A pin joint links each blade of a pair of compound snips to its handle. Depths start at the outer face of a loose washer on the handle.

- 0 to 1 mm: washer, bore 5.3 mm, outside 10 mm.
- 1 to 3 mm: handle wall, hole 5.0 mm.
- 3 to 9.8 mm: open channel; in it a blade tail 6 mm thick with a 5.0 mm hole.
- 9.8 to 11.8 mm: second handle wall, hole 4.0 mm.

The tail swings about 8° at each stroke and must stay free, and the channel must keep its width. The load is 2.0 kN across the pin, in the middle of the channel, and both walls must share it. The joint is closed for good on the assembly line, with the blade already in place, and may stand 3 mm proud on each side. Rain gets in. Each tool has two: 400,000 a year.

I make this a stepped rivet, fast in both walls. Under the head a knurled neck of 5.08 mm presses into the first wall. The body is 4.85 mm, which gives the blade 0.15 mm of play. At 9.8 mm a shoulder bears on the inside of the second wall, so setting the end cannot close the channel on the tail. A 4 mm tenon passes through that wall and is set to a head 6.8 mm across and 1.4 mm high, the same size as the first.

Held at both ends, the rivet bends with at most 2000 × 6.8 / 8 = 1700 N·mm, or 270 MPa in the tenon. The sharp shoulder is the weak spot and needs a proof load.

The steel is 23MnB4, cold headed from annealed wire and nickel plated. It stays unhardened, because the tenon has to be set cold.

The part in CadQuery (millimetres):

```python
"""Tail rivet."""

import cadquery as cq

PIN_D, TENON_STEP, PIN_PLAY = 5, 1, 0.15
KNURL = 0.08  # the neck's straight knurl is so much larger than the hole that it is pressed into
SHEET = 2
CHANNEL = 6.8
WALL = CHANNEL / 2 + SHEET  # outer face of a wall
HEAD_D, HEAD_H, HEAD_R = 6.8, 1.4, 0.6
WASHER_T = 1


def make_rivet(hole, head, grip, neck):
    """A shoulder rivet as set, with the underside of its head at z = 0."""
    knurl, body = (hole + KNURL) / 2, (hole - PIN_PLAY) / 2
    tenon = (hole - TENON_STEP) / 2
    return (
        cq.Workplane("XZ")
        .moveTo(0, HEAD_H)
        .lineTo(head / 2 - HEAD_R, HEAD_H)
        .tangentArcPoint((head / 2, HEAD_H - HEAD_R), relative=False)
        .lineTo(head / 2, 0)
        .lineTo(knurl, 0)
        .lineTo(knurl, 0.3 - neck)
        .lineTo(body, -neck)
        .lineTo(body, SHEET - grip)
        .lineTo(tenon, SHEET - grip)
        .lineTo(tenon, -grip)
        .lineTo(head / 2, -grip)
        .lineTo(head / 2, -grip - HEAD_H + HEAD_R)
        .tangentArcPoint((head / 2 - HEAD_R, -grip - HEAD_H), relative=False)
        .lineTo(0, -grip - HEAD_H)
        .close()
        .revolve(360, (0, 0, 0), (0, 1, 0))
    )


result = make_rivet(PIN_D, HEAD_D, 2 * WALL + WASHER_T, WASHER_T + SHEET)
```
